- Feeds one pole, or earth, to five sockets side by side in a mains outlet block: 16 A continuous through one connection.
- Datum: middle of the rail's front edge, x along it, depth backward.
- A strip of spring contacts, 105 long, is riveted to each side with 2 mm rivets at x -48, -24, 0, 24 and 48, depth 3.5.
- The block's floor is at depth 0 and a 2 mm insulating plate starts at 8.2. That plate has a slot of 6.65 x 1.3 at x -12.
- Behind the plate, an insulated push-on terminal for a standard 6.35 x 0.8 tab connects the rail; it needs at least 8 of tab.
- One shape for both poles and earth.
- 120,000 a year.

The standard tab is 0.8 mm thick, so the whole rail is flat 0.8 mm copper with the tab as part of it: no joint and no bend.

An 8 mm width fills the room with 0.2 mm to spare. Beside a 2.1 mm rivet hole that leaves 5.9 x 0.8 = 4.72 mm², or 3.4 A/mm² at 16 A. From the tab to the farthest socket is 60 mm, about 0.16 milliohm, which makes only 0.04 W. The tab is tighter at its 1.7 mm detent hole, 4.3 A/mm², but the terminal lies round it there and carries part of the current.

The tab sits midway between two rivets, where the rail has its full section. It is 11 mm long, so 8.8 mm stands out behind the plate, and its tip corners are cut 1 mm to lead into slot and terminal.

Each rail is pierced and blanked in one stroke, tumbled to take off the burr, and tinned so that its joints stay good.

The model, in OpenSCAD:

```openscad
// Bus rail.

$fn = 96;

OUTLETS = 5;
OUTLET_PITCH = 24;
OUTLET_XS = [for (k = [0 : OUTLETS - 1]) (k - (OUTLETS - 1) / 2) * OUTLET_PITCH];

// IEC 61210 push-on tab
TAB_W = 6.35;
TAB_T = 0.8;
TAB_L = 11;
TAB_X = -12;
DETENT_D = 1.7;
DETENT_IN = 4.5;

RAIL_L = 105;
RAIL_W = 8;
RAIL_R = 0.4;
RIVET_HOLE = 2.1;
RIVET_AT = 3.5;
RIVETS = [for (x = OUTLET_XS) [x, -RIVET_AT]];
DETENT = [TAB_X, DETENT_IN - TAB_L - RAIL_W];

function both_sides(half) = concat(
    [for (i = [len(half) - 1 : -1 : 0]) [-half[i][0], half[i][1]]],
    half
);

// Corners of the flat rail, with the push-on tab backward.
function rail_outline() =
    let (tab = [
        for (p = both_sides([[TAB_W / 2 - 1, TAB_L], [TAB_W / 2, TAB_L - 1], [TAB_W / 2, 0]]))
            [TAB_X + p[0], -RAIL_W - p[1]]
    ])
    concat(
        [[RAIL_L / 2, -RAIL_W], [RAIL_L / 2, 0], [-RAIL_L / 2, 0], [-RAIL_L / 2, -RAIL_W]],
        tab
    );

module detent() {
    translate(DETENT) circle(d = DETENT_D);
}

module rivet_holes() {
    for (p = RIVETS) translate(p) circle(d = RIVET_HOLE);
}

// Rounds the outer corners first, then the inner ones.
module rounded(r) {
    offset(r = -r) offset(delta = r)
        offset(r = r) offset(delta = -r)
            children();
}

rotate([90, 0, 0])
    linear_extrude(height = TAB_T, center = true)
        difference() {
            rounded(RAIL_R) polygon(rail_outline());
            detent();
            rivet_holes();
        }
```
